A survey drone has a V-tail whose panels pull off for transport. Design the right fixed panel, which carries a movable surface and its servo. In mm, in the panel's plane: x outboard from the centre line, y aft from the aircraft's datum, z normal to the panel.

- Root face at x 48.5, matching a section from y 534 to 712, 11% thick.
- A carbon tube, 8 diameter, at y 622, z 0, reaches to x 131 and carries the bending.
- A 5 mm latch pin at y 592, z 0.9 needs a 10 deep seat. A plug 11.9 x 5.3 x 9 sits at y 646, z 0.
- The surface is 220 long with a 42 chord. It turns on a 2 mm rod through x 178, y 686, swept 7.2°, and moves 28° up and 20° down.
- Servo 30 x 30 x 10, its shaft 42 ahead of the hinge, reached from below. A cover of 44 x 47 on two 2.2 mm tapping screws clamps its ears.
- At least 0.036 m² with the surface; 12 N of air load.
- 200 a year.

Tube, pin, plug, servo and hinge all need seats inside a section less than 20 mm thick. Built from skins and ribs, that would be a dozen pieces to align. Sintered in PA12, the panel is one.

It runs from the root face to a rounded tip at x 338, which gives 0.040 m² with the movable surface. The skin is 0.9 mm, held in shape by five ribs of the same thickness. The root wall is 2.5 mm, as it meets the fuselage and is handled at every assembly.

The 12 N acts about 130 mm out, or 1,560 N mm, which bends the 8 x 6 mm tube with 45 MPa. A sleeve round the tube, tied to both skins by a 1.2 mm web, passes that into the panel. The plug's pocket has 0.3 mm of play all round, so a jig can line it up with tube and pin during bonding.

The servo lies flat in a pocket open to below. Two holes in the root wall, 9 and 4 mm, let the powder out.

The part in FreeCAD (millimetres):

```python
"""Right tail panel.

The origin lies on the hinge, at the brief's x 178, y 686, z 0. Here x runs along the hinge toward the fuselage, y aft and z up.
"""

import math
import FreeCAD as App
import Part
from FreeCAD import Vector

GLUE = 0.1
SEAM = 0.3  # play of what comes off or out
THIN_WALL = 0.9  # wing tips, tail panels and control surfaces
TAIL_LE, TAIL_TE = (516, 0.38), (705.5, 0.127)  # y at the centre line, sweep
TAIL_FOIL = (0.11, 0, 0.6)
TAIL_ROOT_X = 48.5
TAIL_CURVE_X = 268
TAIL_TIP = [(285, 625), (300, 633), (312, 643), (322, 655), (329, 669), (334, 684), (337, 701), (338, 718)]  # x, leading edge
TAIL_JOINER = (622, 0, 8, 6, 9, 131)
TAIL_PLUG_Y, TAIL_RIBS_X, TAIL_ROOT_WALL, TAIL_HOLLOW_TIP = 646, (90, 133, 193, 230, 268), 2.5, (314, 647)
TAIL_PLUG, TAIL_NOSE, TAIL_PLUG_SINK = (11.9, 5.3, 9), (10.3, 3.7, 5), 0.3  # MR30: each half, the socket's nose, and how far both lie under the root faces
TAIL_CUP = 3
LATCH_X = -8.5
LATCH_PITCH = 6
LATCH_PIN = 5
LATCH_SHANK = 10
TAIL_LATCH_Y = 598
LATCH_DEPTH = 9
RUDDER = dict(x=178, length=220, chord=42, nose=5.1, shroud=3.6, play=0.5)
HINGE_ROD = (2, 249)
LINK = 42
SERVO_X, SERVO_Y, SERVO_THICK, SERVO_EAR = (-35, -4.5), (-7, 23), 10, 1.5
SERVO_SCREWS = [(-20, -10.8), (-20, 26.8)]
COVER_X, COVER_Y, COVER_RADIUS, COVER_SEAT, COVER_SCREW = (-38, 6), (-15.5, 31.3), 4, -4.3, (2.2, 9.5)


def block(x, y, z):
    """A box between the given pairs of coordinates."""
    return Part.makeBox(x[1] - x[0], y[1] - y[0], z[1] - z[0], Vector(x[0], y[0], z[0]))


def rounded_block(x, y, z, radius, way):
    """A box whose edges along `way` are rounded."""
    box = block(x, y, z)
    edges = [e for e in box.Edges if abs(e.tangentAt(e.FirstParameter).dot(Vector(*way))) > 0.9]
    return box.makeFillet(radius, edges)


def about(middle, width):
    return middle - width / 2, middle + width / 2


def rod(d, start, way, length):
    return Part.makeCylinder(d / 2, length, Vector(*start), Vector(*way))


def mouth(d, at, way, depth=0.4):
    """The lead-in of a bore that starts at `at` and runs along `way`."""
    return Part.makeCone(d / 2 + depth, d / 2 - 0.1, depth + 0.1, Vector(*at), Vector(*way))


def placed(placement, shape):
    return shape.transformed(placement.toMatrix())


def closed(points):
    points = [Vector(*p) for p in points]
    spline = Part.BSplineCurve()
    spline.interpolate(Points=points, Parameters=[float(k) for k in range(len(points))])
    return Part.Wire([spline.toShape(), Part.LineSegment(points[-1], points[0]).toShape()])


def foil_point(share, side, chord, foil, inset=0.0):
    """A point of a NACA four-digit section as (distance behind the nose, height); side 1 is the upper face."""
    thick, camber, edge = foil

    def at(s):
        half = 5 * thick * (0.2969 * s ** 0.5 - 0.126 * s - 0.3516 * s ** 2 + 0.2843 * s ** 3 - 0.1036 * s ** 4)
        line = camber * (1 - ((s - 0.4) / (0.4 if s < 0.4 else 0.6)) ** 2)
        return s * chord, chord * line + side * (chord * half + edge * s)

    (y, z), (y2, z2) = at(share), at(share + 1e-7)
    step = math.hypot(y2 - y, z2 - z)
    return y + inset * side * (z2 - z) / step, z - inset * side * (y2 - y) / step


def foil_points(chord, foil, inset=0.0, end=1.0, count=14):
    """From the upper trailing edge round the nose to the lower one."""
    return [foil_point(end * (1 - math.cos(math.pi / 2 * k / count)), 1 if k >= 0 else -1, chord, foil, inset) for k in range(count, -count - 1, -1)]


def tail_edges(x):
    return TAIL_LE[0] + TAIL_LE[1] * x, TAIL_TE[0] + TAIL_TE[1] * x


def tail_section(x, front=None, inset=0.0, end=1.0):
    front = front or tail_edges(x)[0]
    return closed([(x, front + y, z) for y, z in foil_points(tail_edges(x)[1] - front, TAIL_FOIL, inset, end)])


def tail_height(x, y):
    front, back = tail_edges(x)
    return foil_point((y - front) / (back - front), 1, back - front, TAIL_FOIL)[1]


def tail_body(x0, x1):
    return Part.makeLoft([tail_section(x) for x in (x0, x1)], True, True)


def tail_panel_body(start):
    straight = [tail_section(TAIL_CURVE_X - back) for back in (32, 16, 0)]
    tip = Part.makeLoft(straight + [tail_section(*row) for row in TAIL_TIP], True, False, False, 8)
    return tail_body(start, TAIL_CURVE_X - 32).fuse(tip).removeSplitter()


RUDDER_SWEEP = math.atan(TAIL_TE[1])
RUDDER_HINGE = App.Placement(
    Vector(RUDDER["x"], tail_edges(RUDDER["x"])[1] - RUDDER["chord"] / math.cos(RUDDER_SWEEP), 0),
    App.Rotation(Vector(0, 0, 1), math.degrees(RUDDER_SWEEP)),
)
SERVO = App.Placement(Vector(0, -LINK, 0), App.Rotation())
TAIL_LATCH = (TAIL_ROOT_X, TAIL_LATCH_Y - LATCH_PITCH, round(tail_height(TAIL_ROOT_X + LATCH_X, TAIL_LATCH_Y) - LATCH_DEPTH, 1))
TAIL_PLUG_SEAT = TAIL_PLUG[2] + TAIL_PLUG_SINK  # in the panel
HINGE_ROD_END = RUDDER["length"] / 2 + 9


def tube_seat(tube, play=2 * GLUE, before=1.0, after=GLUE):
    y, z, d, _, x0, x1 = tube
    return rod(d + play, (x0 - before, y, z), (1, 0, 0), x1 - x0 + before + after)


def tail_plug_boss(seat):
    return block((TAIL_ROOT_X, TAIL_ROOT_X + seat + 1.5), about(TAIL_PLUG_Y, TAIL_PLUG[0] + 3.4), about(0, TAIL_PLUG[1] + 3.4))


def tail_plug_room(seat):
    """For one half of an MR30, which is bonded on its seat while a jig holds it in line with joiner and pin."""
    room = block((TAIL_ROOT_X - 1, TAIL_ROOT_X + seat), about(TAIL_PLUG_Y, TAIL_PLUG[0] + 2 * SEAM), about(0, TAIL_PLUG[1] + 2 * SEAM))
    nose = block((TAIL_ROOT_X, TAIL_ROOT_X + seat + TAIL_CUP), about(TAIL_PLUG_Y, TAIL_NOSE[0]), about(0, TAIL_NOSE[1]))
    return room.fuse(nose).removeSplitter()


def latch_pin_seat():
    seat = rod(LATCH_PIN + GLUE, TAIL_LATCH, (1, 0, 0), LATCH_SHANK)
    return seat.fuse(mouth(LATCH_PIN + GLUE, TAIL_LATCH, (1, 0, 0))).removeSplitter()


def servo_room():
    """The pocket of a servo that lies flat with its ears on the middle plane, open to the underside."""
    gap = 0.2
    room = rounded_block(
        (COVER_X[0] - gap, COVER_X[1] + gap),
        (COVER_Y[0] - gap, COVER_Y[1] + gap),
        (SERVO_EAR / 2 - 15, SERVO_EAR / 2),
        COVER_RADIUS + gap,
        (0, 0, 1),
    )
    case = block((SERVO_X[0] - 0.2, 3), (SERVO_Y[0] - 0.2, SERVO_Y[1] + 0.2), (0, SERVO_THICK / 2 + GLUE))
    screws = [rod(1.75, (x, y, 0), (0, 0, 1), COVER_SEAT + COVER_SCREW[1] + 0.5) for x, y in SERVO_SCREWS]
    return room.multiFuse([case] + screws).removeSplitter()


def make_left_tail_panel():
    y, z, d, _, _, x1 = TAIL_JOINER
    start, half, servo = TAIL_ROOT_X + TAIL_ROOT_WALL, RUDDER["length"] / 2 + RUDDER["play"], RUDDER_HINGE * SERVO

    ribs = []
    for x in TAIL_RIBS_X:
        front, back = tail_edges(x)
        rib = block((x, x + THIN_WALL), (500, 760), (-15, 15))
        through = (x - 1, x + THIN_WALL + 1)
        rib = rib.cut(rounded_block(through, (back - RUDDER["chord"] - 40, back - RUDDER["chord"] - 14), (-3.6, 3.6), 3, (1, 0, 0)))
        rib = rib.cut(rounded_block(through, (front + 10, front + 26), (-2.5, 2.5), 2.4, (1, 0, 0)))
        ribs.append(rib)

    hollow = ((start, None), (TAIL_CURVE_X + 6, tail_edges(TAIL_CURVE_X + 6)[0] + 1.5), TAIL_HOLLOW_TIP)
    room = Part.makeLoft([tail_section(x, front, THIN_WALL, 0.86) for x, front in hollow], True, True)
    for solid in [
        placed(RUDDER_HINGE, block((-half - 1, half + 10), (-RUDDER["nose"] - 1.5, 60), (-15, 15))),
        placed(RUDDER_HINGE, block((-200, 0), (-2.4, 2.4), (-15, 15))),
        *ribs,
        rod(d + 2.4, (TAIL_ROOT_X, y, z), (1, 0, 0), x1 + 1.5 - TAIL_ROOT_X),
        block((TAIL_ROOT_X, x1), about(y, 1.2), (-15, 15)),
        rod(LATCH_PIN + 3, TAIL_LATCH, (1, 0, 0), LATCH_SHANK + 1.5),
        tail_plug_boss(TAIL_PLUG_SEAT),
        placed(servo, block((COVER_X[0] + 1, COVER_X[1] - 1), (COVER_Y[0] + 0.5, COVER_Y[1] + 10), (0, 15))),
    ]:
        room = room.cut(solid)

    panel = tail_panel_body(TAIL_ROOT_X)
    for space in [
        room,
        placed(RUDDER_HINGE, rod(2 * RUDDER["nose"] + 0.8, (-half, 0, 0), (1, 0, 0), 2 * half)),
        placed(RUDDER_HINGE, block((-half, half), (-RUDDER["shroud"], 60), (-15, 15))),
        placed(RUDDER_HINGE, rod(HINGE_ROD[0] + GLUE, (HINGE_ROD_END, 0, 0), (-1, 0, 0), 300)),
        placed(servo, servo_room()),
        tube_seat(TAIL_JOINER, GLUE),
        mouth(d + GLUE, (TAIL_ROOT_X, y, z), (1, 0, 0)),
        latch_pin_seat(),
        tail_plug_room(TAIL_PLUG_SEAT),
    ]:
        panel = panel.cut(space)
    for at, size in ((565, 9), (681, 4)):
        panel = panel.cut(rod(size, (TAIL_ROOT_X - 1, at, 0), (1, 0, 0), TAIL_ROOT_WALL + 2))  # let the powder out
    return panel.removeSplitter()


part = make_left_tail_panel()

mirrored = part.mirror(RUDDER_HINGE.Base, RUDDER_HINGE.Rotation.multVec(Vector(1, 0, 0)))

result = placed(RUDDER_HINGE.inverse(), mirrored)
Part.show(result)
```
